- Seals a removable socket plate to the steel frame of a connector box on a painting robot.
- Datum: the centre of the plate.
- Plate: aluminium, 10 mm thick, 270 × 102 with 4 mm corners.
- Frame: a flat cut face with a 224 × 66 window, centred.
- Screws: fourteen M5. Twelve are at ±24, ±72 and ±120 across and ±41.5 up; two are at ±124 on the centre line.
- Inside: air at up to 2 mbar. Outside: paint mist and washing, IP65.
- The plate comes off for service and goes back on the same seal.
- The plate and frame are as cut and welded, not ground.
- 40 a year.

Neither face is machined, so the seal must follow small errors in both. A flat 2 mm sheet of NBR at 50 Shore A does that. Squeezed to 1.7 mm it is compressed by 15%, enough to close the gap while the rubber still springs back when the plate is refitted.

The outline follows the plate and the opening follows the window, which leaves a band 18 mm wide above and below and 23 at the ends. An O-ring would need a groove milled in the plate; this needs only a flat cut.

The fourteen holes are Ø5.5, clear of the M5 screws, so the sheet is not dragged as they turn. Each hole has rubber on both sides, which keeps water from running along a screw into the box. Laser cutting needs no die for 40 pieces.

The model, in OpenSCAD:

```openscad
// Connector gasket, drawn unsqueezed where it lies on the robot.
//
// The origin is at floor level on the robot's upright first axis, with y across and z up.
// The plate's centre is at y = 0, z = 78; the sheet's plate side is at x = -287 and its
// frame side at x = -285.

$fn = 96;

M5_CLEARANCE = 5.5;

GASKET = 2;  // NBR sheet of 50 Shore A as cut
SOCKET_HEIGHT = 78;
FRAME_FACE = -285;
FRAME_WIDTH = 270;
FRAME_WINDOW = [224, 66];
SOCKET_PLATE_SIZE = [FRAME_WIDTH, 102];
SOCKET_PLATE_BOLTS = [
    for (side = [-1, 1], k = [0:5]) [48 * (k - 2.5), SOCKET_HEIGHT + side * 41.5],
    for (side = [-1, 1]) [side * 124, SOCKET_HEIGHT]
];  // y, z

module rounded_rectangle(size, r) {
    offset(r = r)
        square([size[0] - 2 * r, size[1] - 2 * r], center = true);
}

// Clearance holes of the bolts
module screw_holes(spots, d) {
    for (p = spots)
        translate(p)
            circle(d = d);
}

module socket_plate_outline(opening, y) {
    difference() {
        translate([0, SOCKET_HEIGHT])
            rounded_rectangle(SOCKET_PLATE_SIZE, 4);
        translate([y, SOCKET_HEIGHT])
            rounded_rectangle(opening, 3);
    }
}

module gasket() {
    translate([FRAME_FACE - GASKET, 0, 0])
        rotate([90, 0, 90])
            linear_extrude(height = GASKET)
                difference() {
                    socket_plate_outline(FRAME_WINDOW, 0);
                    screw_holes(SOCKET_PLATE_BOLTS, M5_CLEARANCE);
                }
}

gasket();
```
